A reducer on the side of a robot's wrist is open at its outer end and needs a lid. Datum is the end face of its case, z outward. The case is 152 mm across with a 130 mm bore. Its face has a groove for a 2 mm O-ring just outside the bore, and eight M4 threads on a 143 mm circle.

Under the lid a flange 114 mm across turns back and forth. It rises to z = 2, and its screw heads, 13 mm across on a 98 mm circle, to z = 10. The space is full of grease. Old grease must come out through the middle of the lid, by a plug with an M10 thread 8 mm long and a 14 mm collar, which shouldn't stick out. The wrist gets splashed with coolant and bumped. 1,500 a year.

The lid has to be hollow enough for the turning flange and still thick enough for a plug. I turn it from 6061-T6 bar, which is light at the arm's end, and mill out the inside.

A spigot of 129.96 mm enters the case by 3 mm and centres the lid. A 4 mm rim, 152 mm across, covers the O-ring and takes the eight M4 screws. The hollow is 117 mm across, 1.5 mm clear of the flange all round, and goes up to z = 11, 1 mm over the screw heads.

That leaves a roof of 3 mm, too thin for a thread. So a 28 mm boss stays in the middle, down to z = 3, 1 mm above the flange. It has 8 mm of M10 thread. A recess 3 mm deep sinks the plug's collar. Outside, the lid slopes from 132 to 120 mm, so a bump glances off. It is painted.

The part in CadQuery (millimetres):

```python
"""J5 cover."""

import cadquery as cq

CLEARANCE = {4: 4.5, 5: 5.5, 6: 6.6, 8: 9, 10: 11, 12: 13.5, 20: 24}
LEAD_IN = 0.5
PLAY = 0.04
BODY, OUTPUT = 152, 130
DOME_TOP, DOME_ROOM, DOME_SPIGOT, DOME_BOSS, PLUG_SEAT = 14, (117, 11), 3, (28, 3), 11
BOLT_HEAD, BOLT_PCD, BOLT_COUNT, BOLT_SIZE = 4, 143, 8, 4

spigot_r, body_r = (OUTPUT - PLAY) / 2, BODY / 2

# half section (radius, z), with a lead-in on every proud edge
DOME_SECTION = [
    (0, -DOME_SPIGOT),
    (spigot_r - LEAD_IN, -DOME_SPIGOT),
    (spigot_r, -DOME_SPIGOT + LEAD_IN),
    (spigot_r, 0),
    (body_r - LEAD_IN, 0),
    (body_r, LEAD_IN),
    (body_r, BOLT_HEAD - LEAD_IN),
    (body_r - LEAD_IN, BOLT_HEAD),
    (66, BOLT_HEAD),
    (66, 7),
    (60, DOME_TOP),
    (0, DOME_TOP),
]

piece = cq.Workplane("XZ").polyline(DOME_SECTION).close().revolve(360, (0, 0, 0), (0, 1, 0))

# room under the dome, with the plug's boss in its middle
room = (
    cq.Workplane("XY", origin=(0, 0, -DOME_SPIGOT))
    .circle(DOME_ROOM[0] / 2)
    .extrude(DOME_ROOM[1] + DOME_SPIGOT)
)
boss = (
    cq.Workplane("XY", origin=(0, 0, DOME_BOSS[1]))
    .circle(DOME_BOSS[0] / 2)
    .extrude(DOME_ROOM[1] - DOME_BOSS[1])
    .faces("<Z")
    .edges()
    .chamfer(LEAD_IN)
)
piece = piece.cut(room.cut(boss))

# plug seat and its M10 thread
piece = (
    piece.copyWorkplane(cq.Workplane("XY", origin=(0, 0, DOME_TOP)))
    .cboreHole(10, 21, DOME_TOP - PLUG_SEAT)
)

# screw clearances in the flange
piece = (
    piece.copyWorkplane(cq.Workplane("XY", origin=(0, 0, BOLT_HEAD)))
    .polarArray(BOLT_PCD / 2, 180 / BOLT_COUNT, 360, BOLT_COUNT)
    .hole(CLEARANCE[BOLT_SIZE])
)

result = piece
```
